This crank turns with the left knee drive of a running robot and pushes a link that bends the shin. Datum: the drive's output face, z = 0, with -z into the thigh and x along the crank.

- Output: 40 mm pilot; eight places on a 54 mm circle, first at 22.5° from x. That one and its opposite hold 6 mm dowels, 6 mm proud; the rest take M6 × 25 screws.
- Link: 12 mm thick, centred on z = -27, with an eye of 16 mm radius. Its pin, 16 mm in diameter, 36 long and bored 10, sits at x = 55.
- From the pin the link points 22.5° to 157.5° from x, toward +y, and 3° more at the stops.
- Thigh plates: faces at z = -7 and z = -47. The first has a 92 mm bore round the drive.
- Peak torque 441 Nm; link force up to 24 kN, at the stops, where the link points 19.5° or 160.5° from x.
- Outdoors; 20 a year.

With 24 kN on the link, the question is how to hold its pin. In one cheek, the pin would bend by 24 kN × 6.5 mm = 156 Nm, about 460 MPa in the hollow pin. So I make a fork, with a cheek on each side of a 13 mm gap. Each cheek holds 11.5 mm of pin and is pressed with about 65 MPa.

The link only swings toward +y, so the bridge that joins the cheeks sits on the -y side, 2 mm clear of the link's eye. The fork ends 1 and 1.5 mm from the thigh plates, which also keep the pin from walking out.

The 72 mm hub passes through the plate's bore. Its screw heads are sunk, because the link sweeps across them. The two dowels take 8.2 kN each from the peak torque, 227 MPa on the hub. The link's force also pushes the hub sideways, by 24 kN when the link points to 160.5°. Without help from the pilot or the screws' friction, one dowel would then take 18.5 kN, 514 MPa on the hub. That is just over the tensile yield of 7075-T6, but the wall of a hole bears about 1.4 times as much, so it holds. It is milled from a block in three set-ups and anodised.

CAD program (build123d, mm):

```python
"""Knee crank."""

import math
from dataclasses import dataclass, replace
from functools import cache
from build123d import *

CLEARANCE = {2: 2.4, 2.5: 2.9, 3: 3.4, 4: 4.5, 5: 5.5, 6: 6.6}
COUNTERBORE = {2: 4.5, 2.5: 5.5, 3: 6.5, 4: 8, 5: 10, 6: 11}
PRESS = 0.02
TIGHT = 0.04


def circle_of(diameter, angles):
    return [Rot(0, 0, angle) * Pos(diameter / 2, 0, 0) for angle in angles]


@dataclass(frozen=True)
class Motor:
    od: float
    stack: float
    length: float  # over both end windings
    gap_d: float
    bore: float
    rim: float
    slots: int
    poles: int
    torque: float
    peak: float
    rpm: int  # at 72 V
    grams: tuple  # stack, windings, rotor


@dataclass(frozen=True)
class Bearing:
    bore: float
    od: float
    width: float
    name: str
    grams: tuple  # outer ring, inner ring


@dataclass(frozen=True)
class Wave:
    """The spring that preloads a rotor's bearings. Fitted, each is stressed to between 850 and 1,050 MPa."""
    bore: float
    od: float
    strip: float
    waves: int
    free: float
    newtons: int


@dataclass(frozen=True)
class BoltCircle:
    m: float
    circle: float
    count: int

    @property
    def places(self):
        return circle_of(self.circle, [(k + 0.5) * 360 / self.count for k in range(self.count)])


@dataclass(frozen=True)
class Pins:
    """Dowels in a housing's front, to lock it to its link or to carry the buffers of its stops."""
    d: float
    length: float
    proud: float
    circle: float
    spread: float  # angle between them
    buffer: float = 0

    angles = property(lambda p: (0, p.spread, -p.spread))


@dataclass(frozen=True)
class SeatDowels:
    """Two dowels through a shield, which lock the housing to the link that carries it."""
    d: float
    length: float
    proud: float
    angle: float


@dataclass(frozen=True)
class Jacket:
    """A sleeve that closes a ring channel round the stator, with two ports."""
    name: str
    step: float  # where the housing widens behind its nose
    bores: tuple  # the front one is smaller, so that the ports pass its O-ring without touching it
    o_rings: tuple  # bore and z of each
    channel: tuple  # diameter, from, to
    port_z: float
    port_angle: float

    od = property(lambda j: j.bores[1] + 4)
    band = property(lambda j: j.bores[1] + 11)
    ports = property(lambda j: [Rot(0, 0, angle) * sideways(j.band / 2 - 0.5, 0, j.port_z) for angle in (0, j.port_angle)])


@dataclass(frozen=True)
class Gears:
    """Two planetary stages in one ring gear. Each pair gives the output stage first."""
    name: str
    module: float
    ring: int
    suns: tuple
    planets: tuple
    faces: tuple
    grams: tuple  # ring, carriers, sun

    pitch_d = property(lambda g: g.module * g.ring)
    sun_d = property(lambda g: [g.module * teeth for teeth in g.suns])
    ratio = property(lambda g: math.prod(1 + g.ring / teeth for teeth in g.suns))


@dataclass(frozen=True)
class Plug:
    """Two power contacts and a CAN pair in one keyed body. The cable leaves its hood straight or at the side."""
    name: str
    width: float
    thickness: float
    hood: float  # what stands out of the socket
    nose: float
    pitch: float  # of the power contacts
    pole_d: float  # their holes in the board


@dataclass(frozen=True)
class Socket:
    """For one plug, or for two side by side, so that supply and CAN loop on to the next drive. Lying, its mouth looks along x."""
    name: str
    plug: Plug
    length: float
    height: float
    halves: tuple = (1, -1)
    upright: bool = False

    pitch = property(lambda s: (s.plug.thickness if s.upright else s.plug.width) + 0.5)
    width = property(lambda s: s.pitch * len(s.halves))
    mouth_z = property(lambda s: s.height if s.upright else s.height - s.plug.thickness / 2)

    def mouth(self, half):
        y = half * self.pitch / 2
        return Pos(0, y, self.mouth_z) if self.upright else sideways(self.length / 2, y, self.mouth_z)

    def pins(self, half):
        """Plus, minus, CAN high and CAN low."""
        y, step, end = half * self.pitch / 2, self.plug.pitch, self.length / 2 - 3
        if self.upright:
            return [(end, y), (end - step, y), (-end, y + 1), (-end, y - 1)]
        return [(-end, y + step / 2), (-end, y - step / 2), (2, y + 1), (2, y - 1)]

    @property
    def poles(self):
        return [pin for half in self.halves for pin in self.pins(half)[:2]]


@dataclass(frozen=True)
class Driver:
    name: str
    d: float
    screws: BoltCircle
    socket: Socket
    socket_r: float
    lead_r: float  # where the motor's leads come through the shield
    lead_step: float
    lead_d: float

    @property
    def leads(self):
        """The three phases, then the twin lead of the thermistor in the winding."""
        return circle_of(2 * self.lead_r, [LEAD_ANGLE + k * self.lead_step for k in (-1, 0, 1, 2)])

    @property
    def bushes(self):
        """Set a little outward, toward the windings that the leads come from."""
        return [lead * Pos(0.35 * self.lead_d, 0, 0) for lead in self.leads]


@dataclass(frozen=True)
class Drive:
    name: str
    od: float
    nose: float  # diameter of the front, round bearing and gears
    motor: Motor
    main: Bearing
    seal: tuple  # bore, outside, width
    gears: Gears
    rotor_bearing: Bearing
    wave: Wave
    ring_od: float
    ring_screws: BoltCircle  # from the front, into the ring gear's rim
    ring_screw_l: float
    ring_dowels: tuple  # diameter, length, angles
    shank: float  # of the input sun
    key_l: float  # of its seat in the rotor's hub
    pilot: float
    output: BoltCircle
    output_screw: tuple  # length, and what it grips of the link
    output_dowels: tuple  # at every how many places, length, and what stands in the link
    pins: Pins
    rear: BoltCircle
    shield: float
    driver: Driver
    front: BoltCircle | None = None  # without it, the drive is mounted through its shield
    seat_dowels: SeatDowels | None = None
    jacket: Jacket | None = None
    grip_angle: float = 0  # of a cable grip's own two screws, to each side of the socket

    flat = False
    dowel_places = property(lambda d: d.output.places[::d.output_dowels[0]])
    screw_places = property(lambda d: [p for k, p in enumerate(d.output.places) if k % d.output_dowels[0]])
    bearing_z = property(lambda d: d.seal[2] + 2)
    carrier_z = property(lambda d: d.bearing_z + JOURNAL)
    ring_z = property(lambda d: d.bearing_z + d.main.width)
    ring_head_z = property(lambda d: PROUD + d.ring_screws.m + 0.5)
    rim_end = property(lambda d: d.ring_z + 2 * d.ring_screws.m - 0.5)
    input_z = property(lambda d: d.ring_z + CARRIER_LIP + d.gears.faces[0] + 2.2)
    ring_end = property(lambda d: d.ring_z + sum(d.gears.faces) + 7)
    winding_z = property(lambda d: d.ring_end + 1)
    stack_z = property(lambda d: d.winding_z + (d.motor.length - d.motor.stack) / 2)
    winding_end = property(lambda d: d.winding_z + d.motor.length)
    spring_z = property(lambda d: d.winding_end - WAVE_T)
    web = property(lambda d: [(d.winding_z + d.spring_z + k * d.key_l) / 2 for k in (-1, 1)])
    housing_end = property(lambda d: d.winding_end + 1 + SPIGOT)
    collar_z = property(lambda d: d.housing_end - 3 * d.rear.m - 3)
    length = property(lambda d: d.housing_end + d.shield)
    floor_z = property(lambda d: d.length - SPIGOT)
    board_z = property(lambda d: d.floor_z + PAD_T)
    socket_seat = property(lambda d: Pos(d.driver.socket_r, 0, d.board_z + BOARD_T))
    plug_z = property(lambda d: d.board_z + BOARD_T + d.driver.socket.mouth_z)
    cap_d = property(lambda d: d.driver.d + 4)
    grip_places = property(lambda d: circle_of(d.rear.circle, (-d.grip_angle, d.grip_angle)))


@dataclass(frozen=True)
class FlatDrive(Drive):
    """Its motor lies round the gears, on a cup. The rotor runs in one bearing in the ring gear's back wall and one in the shield."""
    flat = True
    winding_z = property(lambda d: d.rim_end - 1)
    sun_bearing_z = property(lambda d: d.ring_end - 1)
    spring_z = property(lambda d: d.sun_bearing_z + SUN_BEARING.width + SHIM[2] + d.key_l)
    web = property(lambda d: [d.spring_z - d.key_l, d.spring_z])
    floor_z = property(lambda d: d.spring_z + STEEL_GAP)


PROUD = 1
JOURNAL = 3
SPIGOT = 1.5
CARRIER_LIP = 2.4
PAD_T = 4
BOARD_T = 1.6
LEAD_ANGLE = 240
STEEL_GAP = 3
WAVE_T = 1  # a wave spring's fitted height
LEG_DOWELS = SeatDowels(4, 16, 4.5, 45)
LEG_PLUG = Plug("Leg plug", 16, 8.2, 13, 7.5, 7.2, 2.7)  # body and contacts of the XT60
TWIN_SOCKET = Socket("Leg bus socket", LEG_PLUG, 16, 9.2)
SINGLE_SOCKET = replace(TWIN_SOCKET, name="Single bus socket", halves=(0,))
LEG_DRIVER = Driver("Leg", 80, BoltCircle(2.5, 70, 3), TWIN_SOCKET, 28, 36.8, 10, 2)
ANKLE_DRIVER = Driver("Ankle", 64, BoltCircle(2.5, 56, 3), SINGLE_SOCKET, 19, 28.8, 12, 1.5)
HIP_JACKET = Jacket("Water jacket", 36, (122.5, 125), ((120, 40), (122, 67.5)), (120, 43, 64), 53, 120)
KNEE_JACKET = Jacket("Knee water jacket", 21, (146.5, 148.5), ((144, 24.5), (146, 42.3)), (144, 27, 39.5), 33.5, 90)
LARGE = Drive("Large", 132, 120, Motor(115, 25, 38, 87, 72, 2.8, 24, 28, 4.3, 12, 5200, (549, 370, 367)),
              Bearing(70, 100, 13, "crossed roller bearing 70 x 100 x 13, one-piece rings, 27.7 kN", (200, 150)), (80, 90, 5),
              Gears("Large", 0.9, 105, (27, 21), (4, 3), (12, 6), (330, 480, 30)), Bearing(50, 65, 7, "thin ball bearing 50 x 65 x 7, shielded", (27, 24)),
              Wave(50.2, 56, 0.5, 5, 1.9, 130), ring_od=114, ring_screws=BoltCircle(4, 107, 6), ring_screw_l=20, ring_dowels=(4, 26, (60, 180, 300)), shank=12, key_l=16, pilot=40,
              output=BoltCircle(6, 54, 8), output_screw=(25, 6), output_dowels=(4, 24, 6), pins=Pins(6, 22, 6, 109, 125, 10),
              rear=BoltCircle(4, 123.5, 8), shield=4.5, driver=LEG_DRIVER, front=BoltCircle(4, 110, 8), seat_dowels=LEG_DOWELS, jacket=HIP_JACKET)
ANKLE = Drive("Ankle", 82, 72, Motor(70, 18, 28, 51, 40, 2, 18, 20, 1.25, 3.5, 5400, (161, 110, 117)),
              Bearing(30, 55, 10, "crossed roller bearing 30 x 55 x 10, one-piece rings, 8.36 kN", (71, 49)), (38, 48, 4),
              Gears("Ankle", 0.6, 90, (22, 12), (4, 3), (14, 6), (135, 140, 8)), Bearing(20, 32, 7, "thin ball bearing 20 x 32 x 7, shielded", (11, 7)),
              Wave(20.2, 24.8, 0.3, 3, 1.8, 37), ring_od=68, ring_screws=BoltCircle(3, 61, 6), ring_screw_l=16, ring_dowels=(3, 20, (60, 180, 300)), shank=12, key_l=12, pilot=11,
              output=BoltCircle(4, 22, 8), output_screw=(20, 4), output_dowels=(2, 24, 8), pins=Pins(5, 16, 5, 64, 120),
              rear=BoltCircle(3, 76, 4), shield=3, driver=ANKLE_DRIVER, front=BoltCircle(4, 64, 4), grip_angle=22)
KNEE = FlatDrive(**vars(LARGE) | dict(name="Knee", od=153, motor=Motor(140, 18, 28, 118, 108, 2.5, 36, 32, 4.3, 12, 5200, (397, 265, 253)),
                                      gears=replace(LARGE.gears, name="Knee", suns=(27, 15)), rotor_bearing=ANKLE.rotor_bearing, wave=Wave(26.4, 31.6, 0.4, 3, 1.9, 50),
                                      key_l=12.5, rear=BoltCircle(3, 146.5, 8), shield=3, seat_dowels=None, jacket=KNEE_JACKET))
SUN_BEARING, SHIM = Bearing(12, 24, 6, "ball bearing 12 x 24 x 6, sealed", (7, 4)), (12.1, 16, 0.5)
THIGH_GAP = 40
PLATE_T = 10
KNEE_SEAT = 2
KNEE_CRANK = 55
LINK_T = 12
LINK_EYE = 16
CLEVIS_BRIDGE = [(36, -23, 9), (52, -27, 9)]
LINK_PIN = 16
PIN_L = 36
KNEE_FACE = THIGH_GAP / 2 + PLATE_T - KNEE_SEAT - PROUD
KNEE_CRANK_T = KNEE_FACE - LINK_T / 2 - 0.5


def frame(origin, z, x):
    return Location(Plane(origin=origin, x_dir=x, z_dir=z))


FLIP = Rot(180, 0, 0)


def belt(wheels):
    """An outline that runs anticlockwise round wheels (x, y, radius): a negative radius is a hollow, 0 a corner."""
    lines = []
    for (xa, ya, ra), (xb, yb, rb) in zip(wheels, wheels[1:] + wheels[:1]):
        way = math.atan2(yb - ya, xb - xa) - math.asin((rb - ra) / math.hypot(xb - xa, yb - ya))
        out = Vector(math.sin(way), -math.cos(way))
        lines.append(Edge.make_line(Vector(xa, ya) + out * ra, Vector(xb, yb) + out * rb))
    arcs = [Edge.make_tangent_arc(a @ 1, a % 1, b @ 0) for a, b in zip(lines, lines[1:] + lines[:1]) if (a @ 1 - b @ 0).length > 1e-4]
    return Face(Wire(lines + arcs))


def sink(diameter, depth, start=0):
    """A round hole down from the current places."""
    with Locations((0, 0, -start)):
        Cylinder(diameter / 2, depth, align=(Align.CENTER, Align.CENTER, Align.MAX), mode=Mode.SUBTRACT)


def boss(diameter, height, start=0):
    with Locations((0, 0, start)):
        Cylinder(diameter / 2, height, align=(Align.CENTER, Align.CENTER, Align.MIN))


def block(x, y, z, mode=Mode.ADD):
    """A box between the limits x, y and z."""
    with Locations((sum(x) / 2, sum(y) / 2, sum(z) / 2)):
        Box(abs(x[1] - x[0]), abs(y[1] - y[0]), abs(z[1] - z[0]), mode=mode)


def counterbore(m, depth, grip):
    """Room for a cap screw that grips the last millimetres of depth."""
    sink(CLEARANCE[m], depth)
    if depth > grip:
        sink(COUNTERBORE[m], depth - grip)


def output_holes(drive, thickness):
    """Pilot bore, dowel holes and screw holes of a part that lies under z = 0, against a drive's output."""
    m, grip = drive.output.m, drive.output_screw[1]
    sink(drive.pilot, thickness)
    with Locations(*drive.dowel_places):
        sink(m + PRESS, thickness)
    with Locations(*[p * Pos(0, 0, -thickness) * FLIP for p in drive.screw_places]):
        counterbore(m, thickness, grip)


def sideways(x, y=0, z=0, way=1):
    """A place on a face that looks toward +x (way 1) or -x."""
    return frame((x, y, z), (way, 0, 0), (0, way, 0))


def crank(drive, hub, thickness, neck, wheels):
    """On a drive's output: a hub that reaches through the thigh plate by neck, and an arm along x, round wheels."""
    extrude(Pos(0, 0, -thickness) * belt([(0, 0, hub / 2), *wheels]), thickness - neck)
    boss(hub, neck, -neck)
    output_holes(drive, thickness)


@cache
def make_knee_crank():
    """The left one. A clevis carries the pin on both sides of the link; its bridge lies where the link never swings."""
    eye, reach = (KNEE_CRANK, 0, LINK_EYE), KNEE_FACE + PIN_L / 2 + 0.5
    with BuildPart() as part:
        crank(KNEE, 72, KNEE_CRANK_T, KNEE_FACE - THIGH_GAP / 2 + 1, [CLEVIS_BRIDGE[1], eye])
        extrude(Pos(0, 0, -reach) * belt([*CLEVIS_BRIDGE, eye]), reach - KNEE_CRANK_T)
        block((0, 2 * KNEE_CRANK), (-LINK_EYE - 2, KNEE_CRANK), (-KNEE_CRANK_T - LINK_T - 1, -KNEE_CRANK_T), Mode.SUBTRACT)
        with Locations((KNEE_CRANK, 0, 0)):
            sink(LINK_PIN - TIGHT, reach)
    return part.part


def way_of(place, x=0, y=0, z=1):
    return [round(v, 6) for v in (place * Pos(x, y, z)).position - place.position]


def end(body, place, way=(0, 0, 1)):
    return [(body, place.position, Vector(way_of(place, *way)))]


result = make_knee_crank()
```
